- Seals the screw lid of a 100 litre spray tank against splashing when the drone tilts.
- Tank neck: flat plastic mouth, 112 mm inside and 120 outside. The neck is rotationally moulded, so it is not quite round or level.
- Lid: with the lid screwed home, its flat underside is 3.5 mm above the mouth. A collar below it, 108.6 mm across at its root, is there to keep the seal in place.
- Thread: 12 mm of travel a turn; the lid comes off after 80°.
- Opened by gloved hand at every refill, many times a day.
- Pesticide, fertiliser, sun. The tank breathes through a valve, so there is no lasting pressure.
- 10,000 a year, plus spares.

An uneven mouth and a lid closed by hand call for something soft. A solid rubber ring would need far more force to follow the same unevenness. I use closed-cell foam, which does not soak up the liquid, and cut it from sheet on a steel-rule die.

The ring is 5 mm thick. In the 3.5 mm gap it is squeezed by 30%, and that 1.5 mm takes 1.5 / 12 × 360 = 45° of the lid's turn. The squeeze therefore builds up gently, and its friction keeps the lid from working loose.

The ring is cut 105 mm inside and 117 outside. Stretched by 3% over the collar, it grips there and measures about 120 mm outside, like the neck. A bore of 108 mm would be only 0.6 mm under the collar. Die-cut foam of this size varies by about half a millimetre either way, so some rings would sit loose and drop off or stay behind on the mouth when the lid comes off. At 105 mm, even a ring cut half a millimetre too wide is still 3 mm under the collar. The full 4 mm width of the mouth bears on it.

The part in CadQuery (millimetres):

```python
"""Lid seal."""

import cadquery as cq

LID_SEAL = (105, 117, 5)  # as cut; the lid's collar stretches it to 108.6 inside


def make_ring(bore, outside, high):
    """Washers, gaskets, bearing rings and ring magnets."""
    return cq.Workplane("XY").circle(outside / 2).circle(bore / 2).extrude(high)


result = make_ring(*LID_SEAL)
```
